Job: take the drive from a servo's motor pinion and pass it to the next wheel. The gear turns on a fixed 0.59 mm pin, on a thrust washer whose top is height 0. A ceiling at 1.5 must leave it 0.1 of end float.

Driving pinion: 12 teeth, module 0.12, 20 degrees, shift +0.4, not thinned, centres 3.36, teeth from −0.5 to 0.7. Backlash there should be 0.025.

Driven wheel: 50 teeth, module 0.12, 20 degrees, shift −0.4, already thinned, centres 3.72 on the opposite side, from 0.7 to 1.3. Below it, on the same axis, a post of 0.85 radius rises to 0.6.

At stall the gear carries 5 mN m; unloaded it reaches 17,200 rpm. It is greased. We use 10,000 a year.

Both tooth counts follow from the centres: 2 × 3.36 / 0.12 − 12 = 44 for the wheel and 2 × 3.72 / 0.12 − 50 = 12 for the pinion. The wheel is shifted by −0.4 and thinned by 0.025 for the backlash. Its tip radius of 2.71 clears the post by 0.16.

The wheel is 0.5 thick, which leaves 0.2 under the driven wheel. A hob would have no run-out in that gap, so wheel, pinion and bore are metal injection moulded in one piece. The pinion runs up to 1.4, past the driven wheel, and leaves the 0.1 of float.

At the pinion's 0.72 radius, 5 mN m is 7 N, and the flank pressure comes to about 1,500 MPa. Hence 16MnCr5, carbonitrided. The bore is sized to 0.6 for 0.01 of play on the pin, with a small lead-in at each end, and 0.32 of steel is left under the pinion's teeth.

CAD program (build123d, mm):

```python
"""First gear."""

import math
from collections import namedtuple
from build123d import *

Stage = namedtuple("Stage", "module pinion wheel shift angle backlash")
STAGES = [Stage(0.12, 12, 44, 0.4, 20, 0.025), Stage(0.12, 12, 50, 0.4, 20, 0.025), Stage(0.16, 14, 41, 0.25, 25, 0.02),
          Stage(0.16, 16, 39, 0.25, 25, 0.015), Stage(0.22, 11, 29, 0.2, 25, 0.015)]
DEDENDUM, ROOT_ROUND = 1.25, 0.3  # in modules
DECK = 12.5
FACES = [0.5, 0.6, 0.8, 1.4, 2.6]  # widths of the five wheels
WHEEL_GAP = 0.2
WASHER_T = 0.1
WHEEL_Z = [DECK + WASHER_T + sum(FACES[:k]) + k * WHEEL_GAP for k in range(5)]  # their undersides
PINION_TOP = [WHEEL_Z[k + 1] + FACES[k + 1] + (WHEEL_GAP if k == 2 else WASHER_T) for k in range(4)]  # the third carries the output gear
WEBS = [0.5, 0.6, 0.8, 0.6, 0.6]  # what the recess leaves of a wheel; the first three have none
RIM_T = 0.5
FOURTH_HUB_D = 3.1
FIRST_BORE = 0.6
MAIN_BORE = 1
BUSH_BORE = 1.5
BORE_LEAD = 0.08
GEAR_BORES = [FIRST_BORE, MAIN_BORE, BUSH_BORE, MAIN_BORE]
BUSH_NECK_D = 2.3
PILOT_PLAY = 0.1
ON_BASE = (Align.CENTER, Align.CENTER, Align.MIN)


def polar(radius, angle):
    return radius * math.cos(math.radians(angle)), radius * math.sin(math.radians(angle))


def teeth(module, count, shift, angle, thinner=0):
    """An involute spur gear's section, with round roots and a tooth on +x."""
    alpha = math.radians(angle)
    pitch = module * count / 2
    base, root, tip = pitch * math.cos(alpha), pitch - module * (DEDENDUM - shift), pitch + module * (1 + shift)
    foot = root + module * ROOT_ROUND
    thickness = module * (math.pi / 2 + 2 * shift * math.tan(alpha)) - thinner

    def half_angle(radius):
        roll = math.acos(min(1, base / radius))
        return math.degrees(thickness / (2 * pitch) + math.tan(alpha) - alpha - math.tan(roll) + roll)

    radii = (foot, (max(foot, base) + tip) / 2, tip)
    with BuildLine() as tooth:
        rising = ThreePointArc(*[polar(r, -half_angle(r)) for r in radii])
        falling = ThreePointArc(*[polar(r, half_angle(r)) for r in reversed(radii)])
        Line(rising @ 1, falling @ 0)
        ThreePointArc(falling @ 1, polar(root, 180 / count), polar(foot, 360 / count - half_angle(foot)))
    with BuildSketch() as section:
        make_face([edge.rotate(Axis.Z, 360 * k / count) for k in range(count) for edge in tooth.edges()])
    return section.sketch


def wheel_teeth(stage):
    return teeth(stage.module, stage.wheel, -stage.shift, stage.angle, stage.backlash)


def pinion_teeth(stage):
    return teeth(stage.module, stage.pinion, stage.shift, stage.angle)


def edges_at(part, z):
    return part.edges().filter_by(lambda e: abs(e.bounding_box().min.Z - z) < 1e-4 and abs(e.bounding_box().max.Z - z) < 1e-4)


def rim_at(part, z, radius):
    return edges_at(part, z).filter_by(GeomType.CIRCLE).filter_by(lambda e: abs(e.radius - radius) < 1e-4)


def wheel_recess(k, hub):
    """The ring between hub and rim that is cored out of wheel k."""
    stage = STAGES[k]
    with BuildSketch() as ring:
        Circle(stage.module * (stage.wheel / 2 - DEDENDUM - stage.shift) - RIM_T)
        Circle(hub / 2, mode=Mode.SUBTRACT)
    return ring.sketch


k = 0
pilot = 0

height = PINION_TOP[k] - WHEEL_Z[k]
with BuildPart() as gear:
    extrude(wheel_teeth(STAGES[k]), FACES[k])
    if WEBS[k] < FACES[k]:
        with BuildSketch(Plane.XY.offset(WEBS[k])):
            add(wheel_recess(k, FOURTH_HUB_D))
        extrude(amount=FACES[k], mode=Mode.SUBTRACT)
    extrude(pinion_teeth(STAGES[k + 1]), height)
    if pilot:
        Cylinder((BUSH_NECK_D + PILOT_PLAY) / 2, pilot, align=ON_BASE, mode=Mode.SUBTRACT)
    Hole(GEAR_BORES[k] / 2)
    chamfer(rim_at(gear, pilot, GEAR_BORES[k] / 2) + rim_at(gear, height, GEAR_BORES[k] / 2), BORE_LEAD)

result = gear.part
```
